- Sets the height of a pipette's dose stop. Service staff turn it from above with a two-pronged tool.
- Datum: the plane where a sprung stop sleeve, 14.7 mm across, bears up against it. Heights upwards.
- Handle: a plain bore of 15.4 mm up to 2.95 mm, then an M17 × 1 thread from 3.75 to 14.75 mm.
- A push rod slides through the middle. It is up to 10.4 mm across where it passes.
- A bought rubber ring, 13.5 mm bore and 1 mm cord, works against the plain bore at 1.75 mm, to stop the nut from creeping.
- It must adjust by at least one turn either way and come out for service.
- Load: 7 to 10 N upwards over the range of adjustment.
- Quantity: 50,000 a year.

What counts is a flat lower face at a height that can be adjusted and then stays put. I mould the nut in POM, with the gate on the top face, away from the stop face.

The M17 thread begins 5 mm above the lower face. The handle's thread starts at 3.75 mm, so the nut can go 1.25 mm further in, a turn and a quarter.

Below the thread a plain skirt 15 mm across enters the bore. Its groove is 1.4 mm wide and 13.8 mm across at the bottom. That leaves the 1 mm cord 0.79 mm of room, a squeeze of 21%, which gives the friction that holds the setting. The mould opens in two splits for thread and groove.

The bore is 10.7 mm at the top and widens downwards with draft, clear of the rod. Two notches in the top, 2 mm wide and 2 mm deep, take the tool. They open into the bore and stop short of the thread.

The model, in FreeCAD:

```python
"""Calibration nut."""

import math
import FreeCAD as App
import Part
from FreeCAD import Vector

DRAFT = 0.6
TAPER = math.tan(math.radians(DRAFT))
PLAY = 0.2
SCREW_PITCH = 0.35
TURNS = 24
STROKE = (TURNS + 1) * SCREW_PITCH
CHAMBER_R = 7.7
CAL_D = 17
CAL_TOP = 212.5
CAL_SKIRT_H, CAL_NOTCH, FRICTION_Z, GROOVE_R, GROOVE_W = 5, 2, 200, 6.9, 1.4
STEM_R = 5
KNOB_SHOULDER = 207
FIRST_STOP = KNOB_SHOULDER - STROKE


def profile(*points):
    """A face in the XZ plane, to be revolved."""
    corners = [Vector(x, 0, z) for x, z in points]
    return Part.Face(Part.makePolygon(corners + corners[:1]))


top, bore = CAL_TOP - FIRST_STOP, STEM_R + 0.35
skirt, low, high = CHAMBER_R - PLAY, FRICTION_Z - FIRST_STOP - GROOVE_W / 2, FRICTION_Z - FIRST_STOP + GROOVE_W / 2
groove = [(skirt, low), (GROOVE_R, low), (GROOVE_R, high), (skirt, high)]  # for the friction ring
nut = profile((bore + top * TAPER, 0), (skirt, 0), *groove, (skirt, CAL_SKIRT_H), (CAL_D / 2, CAL_SKIRT_H), (CAL_D / 2, top),
              (bore, top), (bore, top - CAL_NOTCH)).revolve(Vector(0, 0, 0), Vector(0, 0, 1), 360)

# notches for the adjusting tool
notch_y = bore + CAL_NOTCH / 2 - PLAY
notch = Part.makeBox(CAL_NOTCH, CAL_NOTCH + PLAY, 2 * CAL_NOTCH,
                     Vector(-CAL_NOTCH / 2, notch_y - (CAL_NOTCH + PLAY) / 2, top - CAL_NOTCH))
nut = nut.cut([notch, notch.rotated(Vector(0, 0, 0), Vector(0, 0, 1), 180)]).removeSplitter()

result = nut
Part.show(result)
```
